We need a seal for a motor's cable outlet. It keeps splashes out (IP54) between housing and cable block, round the lead, and keeps thin cores off the edge of the metal window. Oil mist is likely.

Datum: the block's underside, midway between its screws. The housing lies 0.8 mm below it when tight. The block is 30 x 17 mm, its two rear corners cut back 1 mm, with 5 mm collars 10.5 mm either side of centre. The window is 11 x 7.5 mm with round ends, centred 0.5 mm forward, through metal 2 to 3 mm thick at one outlet and about 5 mm at the other. At the first, the housing has a seam 7 mm behind the datum; a cross wall in the block, 1.1 mm thick and 4.8 mm behind the datum, presses the gasket ahead of it. In the block's front wall, 8.5 mm forward, is a round-topped outlet, 9.0 mm wide at its foot and narrowing to 8.4 mm, 8.9 mm high and 1.7 mm deep. A 5.5 mm lead passes it, rising 20°, with its axis 5 mm up at the front face. Inside that face it wears a 5.6 mm crimp barrel.

Two go on each motor: 40,000 a year.

Nitrile stands oil and is soft enough to strip off a side core, so gasket, window lining and grommet can be compression moulded as one piece.

The gasket sheet is 1.0 mm thick and is squeezed to 0.8 mm, a fifth of its thickness. Holes of 5.2 mm let the block's collars through to the metal.

A sleeve 0.9 mm thick reaches 2 mm down into the window and leaves 9.2 x 5.7 mm for the cores. Its lower edge has a 0.3 mm chamfer to help it in. Where the metal is about 5 mm thick, the sleeve stops some 3 mm short and leaves the window's lower edge bare: over that length a core that leans by 20° moves 1.1 mm sideways, more than the sleeve's 0.9 mm, and rubs on the edge. A longer sleeve would stand out below the thinner metal at the other outlet, in the way of the cores that turn there. So the designer of the thicker housing is asked for a 1.5 mm chamfer on that edge, and the seal isn't to be used there without it: the straight wall then ends about 1.5 mm below the sleeve, where such a core has moved only 0.55 mm sideways and the metal stands 0.9 mm back.

The grommet is 0.2 mm wider and 0.15 mm higher than the outlet, so the block presses it inwards. Its 5.0 mm bore is already 0.6 mm tight on the crimp barrel. The bore follows the lead's 20° rise. Outside the block the rubber runs on as a short boot, which grips the jacket itself and tapers to 6.8 mm.

The model, in CadQuery:

```python
"""Outlet seal. Gasket, grommet and the window's lining in one: the block presses it onto the motor and round the lead."""

import math
import cadquery as cq

SHEET_T, SHEET_SET = 1.0, 0.8                   # gaskets under the blocks, free and squeezed
BLOCK_W = 30
BLOCK_L = 17
BLOCK_H = 10.8
BLOCK_FACET = 1
BLOCK_SCREW_X = 10.5
BLOCK_WALL, BLOCK_STOP_D = 1.7, 5
LEAD_SLOT, LEAD_HOLE, LEAD_HOLE_Y = 11, 7.5, 0.5    # the housing's window: length, width and how far forward its centre lies
LEAD_RISE = 20
OUTLET_Z = 5
GROMMET_W, GROMMET_L, GROMMET_BORE = 8.4, 2, 5
BOOT_D, BOOT_END_D, BOOT_L = 7.5, 6.8, 2.5      # the grommet runs on over the crimp barrel and the jacket
LINING_T, LINING_H = 0.9, 2                     # the seal lines the window
JACKET_IN = 6                                   # the lead's jacket ends this far inside the block's front face, and the bore is cut as deep


def polar(r, angle):
    return r * math.cos(math.radians(angle)), r * math.sin(math.radians(angle))


def arch(width, top, y0, y1):
    """The outlet's round-topped section, from y0 to y1."""
    a, b = width / 2 + 0.3, width / 2
    outline = (
        cq.Sketch()
        .polygon([(-a, 0), (a, 0), (b, top), (-b, top), (-a, 0)])
        .vertices(">Y")
        .fillet(3)
    )
    return cq.Workplane("XZ", origin=(0, y0, 0)).placeSketch(outline).extrude(y0 - y1)


BLOCK_SCREWS = [(BLOCK_SCREW_X, 0), (-BLOCK_SCREW_X, 0)]
OUTLET_TOP = BLOCK_H - BLOCK_WALL - 0.2
OUTLET = cq.Plane(origin=(0, BLOCK_L / 2, OUTLET_Z), xDir=(1, 0, 0), normal=(0, *polar(1, LEAD_RISE)))

w, l = BLOCK_W / 2 - 0.1, BLOCK_L / 2 - 0.1
sheet = (
    cq.Workplane("XY", origin=(0, 0, -SHEET_SET))
    .polyline([(w, l), (-w, l), (-w, BLOCK_FACET - l), (BLOCK_FACET - w, -l), (w - BLOCK_FACET, -l), (w, BLOCK_FACET - l)])
    .close()
    .pushPoints(BLOCK_SCREWS)
    .circle(BLOCK_STOP_D / 2 + 0.1)
    .extrude(SHEET_T)
)

window = cq.Plane(origin=(0, LEAD_HOLE_Y, -SHEET_SET - LINING_H))
lining = (
    cq.Workplane(window)
    .slot2D(LEAD_SLOT, LEAD_HOLE)
    .extrude(LINING_H)
    .faces("<Z")
    .edges()
    .chamfer(0.3)
)
opening = (
    cq.Workplane(window)
    .slot2D(LEAD_SLOT - 2 * LINING_T, LEAD_HOLE - 2 * LINING_T)
    .extrude(LINING_H + SHEET_T)
)

boot = cq.Workplane(
    obj=cq.Solid.makeCone(
        BOOT_D / 2,
        BOOT_END_D / 2,
        BOOT_L + GROMMET_L,
        pnt=OUTLET.toWorldCoords((0, 0, -GROMMET_L)),
        dir=OUTLET.zDir,
    )
).intersect(cq.Workplane("XZ", origin=(0, l, 0)).rect(40, 40).extrude(-20))

bore = (
    cq.Workplane(OUTLET)
    .workplane(offset=BOOT_L)
    .circle(GROMMET_BORE / 2)
    .extrude(-(BOOT_L + JACKET_IN))
)

result = (
    sheet
    .union(lining)
    .cut(opening)
    .union(arch(GROMMET_W + 0.2, OUTLET_TOP + 0.15, BLOCK_L / 2 - GROMMET_L, l))
    .union(boot)
    .cut(bore)
)
```
